A belt pulley outside a robot's wrist has to drive a gear inside it, round a right angle. Distances are along the pulley's axis from the point where both axes cross.

- Mating gear: 16 straight teeth, module 1.75, 45° pitch cone with its tip at the crossing point.
- A 15 mm sleeve passes through the crossing point along the gear's axis.
- Ball bearings: 12 x 24 x 6 from 19 to 25 mm, 8 x 16 x 5 from 43 to 48 mm.
- Seal lip for a 10 mm shaft between 26 and 30 mm.
- Pulley: 8 mm bore, 3 mm key, belt centred at 53.5 mm. An M3 screw pulls its web against the shaft's end at 56.1 mm.
- Torque 0.35 N m at peak, up to 7,500 rpm, in grease; belt pull 30 N.
- The gears' play should stay near 0.1 mm.
- 1,200 a year.

At about 12.5 mm mean radius, 0.35 N m is only 28 N on the teeth. Straight teeth milled in 42CrMo4 as sold will do, without hardening and the distortion that follows it.

I make teeth and shaft in one piece. The toothed head ends at 18 mm and the bearing starts at 19 mm, so there is no room for a hub to fix a separate gear. One piece also lets the journals be ground true to the teeth.

The 16 teeth match the gear one to one, cut for 0.4° of play, which is 0.1 mm at 14 mm radius. The head starts 11 mm from the crossing point, 3.5 mm clear of the sleeve, and has a shallow dish in its face.

Behind it a 15.5 mm shoulder locates the large bearing. The shaft then steps down from 12 to 10 to 8 mm, so seal, small bearing and pulley each slide on from the end. A keyseat and an M3 thread finish it.

The model, in FreeCAD:

```python
"""Mitre pinion."""

import math
import FreeCAD as App
import Part
from FreeCAD import Vector

PLAY, GRIP = 0.03, 0.009      # off a spigot's diameter; on a bearing journal's
PITCH = {3: 0.5}
FRAME_BELT = 11
BELT_WIDTH = 6
KEY_WIDE, KEY_LONG, KEY_SEAT = 3, 6, 1.8      # DIN 6885 B; its depth in the shaft
PULLEY_SCREW, PULLEY_WEB = 3, 2.5
PULLEY_FLANGE = 1.6
MITRE_TEETH = 16
MITRE_R = 14.9
MITRE_TOE = 11
MITRE_HEEL = 15.8
MITRE_DISH = 21
MITRE_ROOT, MITRE_TIP, MITRE_BACKLASH = 39.2, 49.3, 0.4      # cone angles; the pair's play in degrees
BEARINGS = {"688": (8, 16, 5), "6901": (12, 24, 6)}
J5_SEAT = 30.5
J5_LEDGE = 42.5


def turned(section):
    """A half section of (radius, z), revolved."""
    points = [Vector(r, 0, z) for r, z in section]
    face = Part.Face(Part.makePolygon(points + points[:1]))
    return face.revolve(Vector(0, 0, 0), Vector(0, 0, 1), 360)


def steps(rows):
    """One side of a half section, z rising, from rows of (diameter, from, to, chamfer at to)."""
    points = []
    for d, z0, z1, b in rows:
        points += [(d / 2, z0), (d / 2, z1 - b)]
        if b:
            points.append((d / 2 - b, z1))
    return points


def keyseat(d, end):
    """It runs out at the shaft's end."""
    half = KEY_WIDE / 2
    level = d / 2 - KEY_SEAT
    low = end - KEY_LONG - half - 0.05
    room = Part.makeBox(d / 2 + 1 - level, KEY_WIDE, end + KEY_WIDE - low, Vector(level, -half, low))
    corners = [e for e in room.Edges if e.BoundBox.ZMax < low + 0.01 and e.BoundBox.XLength > 1]
    return room.makeFillet(half - 0.05, corners)


HAT_SEAL = (10, 16, 4)
END_THREAD = 9


def end_hole(d, end):
    """A tapped hole; the depth is that of the full size."""
    drill = d - PITCH[d]
    deep = END_THREAD + 2 * PITCH[d]
    tip = drill / 2 * math.tan(math.radians(20))
    return turned([(0, end - deep - tip), (drill / 2, end - deep), (drill / 2, end - END_THREAD),
                   (d / 2, end - END_THREAD), (d / 2, end + 0.5), (0, end + 0.5)])


HAT_BELT = J5_LEDGE + FRAME_BELT - J5_SEAT
HAT_END = HAT_BELT + BELT_WIDTH / 2 + 0.5 + PULLEY_FLANGE - PULLEY_WEB


def mitre_flank(cone_angle):
    """The way from the apex along a tooth's flank, a spherical involute of 20 degrees; the gap lies about +x."""
    base = math.asin(math.sin(math.pi / 4) * math.cos(math.radians(20)))

    def unrolled(angle):
        if angle <= base:
            return 0
        return math.acos(math.cos(angle) / math.cos(base)) / math.sin(base) - math.acos(math.tan(base) / math.tan(angle))

    angle = math.radians(cone_angle)
    turn = math.radians(90 / MITRE_TEETH + MITRE_BACKLASH / 4) + unrolled(angle) - unrolled(math.pi / 4)
    return Vector(math.sin(angle) * math.cos(turn), math.sin(angle) * math.sin(turn), math.cos(angle))


def mitre_section(outside):
    """The blank's half section, with the tip cone turned on its first step."""
    slope = math.tan(math.radians(MITRE_TIP))
    return [(MITRE_TOE * slope, MITRE_TOE), (MITRE_R, MITRE_R / slope), *steps(outside)[1:],
            (0, outside[-1][2]), (0, MITRE_TOE)]


PINION_BEARING, PINION_END = 19, J5_SEAT + HAT_END
CARRIER_SEAT = PINION_BEARING + BEARINGS["6901"][2]
CARRIER_TAIL = 43
CARRIER_END = CARRIER_TAIL + BEARINGS["688"][2]
MITRE_PINION = [(2 * MITRE_R, MITRE_TOE, PINION_BEARING - 1, 0),
                (15.5, PINION_BEARING - 1, PINION_BEARING, 0),
                (12 + GRIP, PINION_BEARING, CARRIER_SEAT, 0.3),
                (HAT_SEAL[0], CARRIER_SEAT, CARRIER_TAIL, 0.4),
                (8 + GRIP, CARRIER_TAIL, CARRIER_END, 0),
                (8 - PLAY, CARRIER_END, PINION_END, 0.4)]

# One tooth gap, tapering towards the apex
rays = [mitre_flank(a) for a in (MITRE_ROOT, 41.6, 43, 45, 47, 48.5, MITRE_TIP + 1)]
profiles = []
for z in (MITRE_TOE - 2, MITRE_HEEL):
    left, right = ([Vector(r.x * z / r.z, way * r.y * z / r.z, z) for r in rays] for way in (1, -1))
    left_flank = Part.BSplineCurve()
    left_flank.interpolate(left[1:])
    right_flank = Part.BSplineCurve()
    right_flank.interpolate(right[:0:-1])
    profiles.append(Part.Wire([
        left_flank.toShape(),
        Part.makeLine(left[-1], right[-1]),
        right_flank.toShape(),
        Part.makeLine(right[1], right[0]),
        Part.makeLine(right[0], left[0]),
        Part.makeLine(left[0], left[1]),
    ]))
gap = Part.makeLoft(profiles, True, True)

# The teeth, then half a pitch round so that a tooth lies on +x
gear = turned(mitre_section(MITRE_PINION))
gear = gear.cut([gap.rotated(Vector(0, 0, 0), Vector(0, 0, 1), i * 360 / MITRE_TEETH) for i in range(MITRE_TEETH)])
gear.rotate(Vector(0, 0, 0), Vector(0, 0, 1), 180 / MITRE_TEETH)

# Keyway, dish in the toe and tapped hole in the end
dish = Part.makeCylinder(MITRE_DISH / 2, 2.2 + 0.1, Vector(0, 0, MITRE_TOE - 0.1))
gear = gear.cut([keyseat(8, PINION_END), dish, end_hole(PULLEY_SCREW, PINION_END)])

result = gear
Part.show(result)
```
